The climbing gear of a robot's lift starts with a belt that slows a layshaft. Design the wheel on that shaft.

- 3 mm pitch belt (3GT), 6 wide, 261 long, from a 27-tooth pulley 72 away on fixed centres, with no tensioner. The reduction is 50:27.
- Belt force up to 113 N, hence 2.7 N m; 470 rpm.
- At z = 0 is the inner ring of the shaft's bearing, 10.6 across, flush with a plate that stands still.
- The belt runs centred near z = 5.5.
- At z = 10.8 is the face of a metal clamp hub that drives the shaft. Its boss, 13.5 across and 2 high, points down, and it has two M4 threads, 8 deep, opposite each other on a 9.75 radius. Seen from the bearing, each lies 15 degrees counter-clockwise from a corner of the shaft.
- Shaft: hexagon, 6.92 across flats.
- A spool turns alongside, and a screw's head, 7.6 across and 2.2 high, stands on the plate 29.4 from the shaft's axis; stay within 50 across.
- Yearly need: 4.

With no tensioner, the pulley's own diameter helps to set the belt's preload. The 50-tooth track is therefore made 0.1 over size on the diameter, 47.1 over the tips, between flanges of 49.6.

The wheel is printed in PLA with fine layers, standing on its hub face. The torque leaves through two M4 screws 19.5 apart, 138 N on each, so the print needs no key and its hexagon bore of 7.2 only clears the shaft. The screws enter from the bearing's side, and their heads lie deep in 8.2 counterbores, well off the plate.

On that side a land, 10.5 across and 0.8 high, touches the bearing's inner ring only and holds the wheel clear of the plate. On the other side a recess takes the hub's boss. Its 45 degree roof prints without support.

The model, in build123d:

```python
"""Layshaft pulley, drawn as it is printed: z = 0 is its hub face, and its land meets the bearing at z = 10.8, so the brief's heights run the other way."""

import math
from collections import namedtuple
from build123d import *

def polar(start, length, angle):
    """The point that lies length from start, at angle to +x."""
    return start[0] + length * math.cos(math.radians(angle)), start[1] + length * math.sin(math.radians(angle))


LEAD_IN = 0.7
M4_CLEAR = 4.5
M4_BORE = 8.2
PRINTED_HEX = 7.2
LAND_D, LAND = 10.5, 0.8  # it meets the bearing's inner ring only
HUB_BOSS_D = 13.5
HUB_BOSS = 2
HUB_BOLT_R, HUB_BOLT_ANGLE, HUB_FLOOR = 9.75, 75, 5
Belt = namedtuple("Belt", "pitch over_tips groove_d groove_depth back")
Pulley = namedtuple("Pulley", "teeth belt flange_d oversize", defaults=[0])
GT3 = Belt(3, 0.381, 2, 1.2, 1.25)
TRACK = 7
PULLEY_FLANGE = 1.5
FLANGE_RIM = 0.7
PULLEY_W = TRACK + 2 * PULLEY_FLANGE
OVERSIZE = 0.1  # on the diameter
LAY_PULLEY = Pulley(50, GT3, 49.6, OVERSIZE)
UP = (Align.CENTER, Align.CENTER, Align.MIN)
CUT = Mode.SUBTRACT


def profile(*points):
    """A half section through the z axis, from (radius, z) points."""
    with BuildSketch(Plane.XZ) as sketch:
        with BuildLine():
            Polyline(*points, close=True)
        make_face()
    return sketch.sketch


def hexagon(across_flats, z=0):
    with BuildSketch(Plane.XY.offset(z)) as sketch:
        RegularPolygon(across_flats / 2, 6, major_radius=False)
    return sketch.sketch


def hex_bore(across_flats, z0, z1):
    """A hexagon bore with a lead-in at each end."""
    extrude(hexagon(across_flats, z0), z1 - z0, mode=CUT)
    mouth = across_flats / 2 + LEAD_IN
    for z, way in ((z0, 1), (z1, -1)):
        revolve(profile((0, z), (mouth, z), (mouth - 1, z + way), (0, z + way)), Axis.Z, mode=CUT)


def hole(at, d, z0, z1):
    """A round hole along z."""
    with Locations((*at, min(z0, z1))):
        Cylinder(d / 2, abs(z1 - z0), align=UP, mode=CUT)


def ring_of(radius, count, start=0):
    return [polar((0, 0), radius, start + 360 * k / count) for k in range(count)]


def tip_r(pulley):
    return pulley.teeth * pulley.belt.pitch / (2 * math.pi) - pulley.belt.over_tips + pulley.oversize / 2


def track(pulley, z):
    """The (radius, z) outline of a pulley from z up: flange, toothed track, flange."""
    tip, rim = tip_r(pulley), pulley.flange_d / 2
    low, high = z + PULLEY_FLANGE, z + PULLEY_FLANGE + TRACK
    return [(rim, z), (rim, z + FLANGE_RIM), (tip, low), (tip, high), (rim, z + PULLEY_W - FLANGE_RIM), (rim, z + PULLEY_W)]


def belt_grooves(pulley, z, width=TRACK):
    """Cuts the grooves of a toothed track that begins at z."""
    with BuildSketch(Plane.XY.offset(z)) as grooves:
        with PolarLocations(tip_r(pulley) - pulley.belt.groove_depth + pulley.belt.groove_d / 2, pulley.teeth, 180 / pulley.teeth):
            Circle(pulley.belt.groove_d / 2)
    extrude(grooves.sketch, width, mode=CUT)


HUB_BOLTS = ring_of(HUB_BOLT_R, 2, HUB_BOLT_ANGLE)


def recess(d, depth):
    """Room for the hub's boss at z = 0, under a 45 degree roof."""
    r, deep = d / 2 + 0.15, depth + 0.2
    revolve(profile((0, 0), (r, 0), (r, deep), (3, deep + r - 3), (0, deep + r - 3)), Axis.Z, mode=CUT)


def hub_seat(height):
    """Recess for a clamp hub's boss at z = 0, hexagon bore, and two counterbored screw holes."""
    recess(HUB_BOSS_D, HUB_BOSS)
    hex_bore(PRINTED_HEX, 0, height)
    for at in HUB_BOLTS:
        hole(at, M4_CLEAR, 0, height)
        hole(at, M4_BORE, HUB_FLOOR, height)


top = PULLEY_W + LAND
with BuildPart() as part:
    revolve(profile((0, 0), *track(LAY_PULLEY, 0), (LAND_D / 2, PULLEY_W), (LAND_D / 2, top), (0, top)), Axis.Z)
    hub_seat(top)
    belt_grooves(LAY_PULLEY, PULLEY_FLANGE)

result = part.part
```
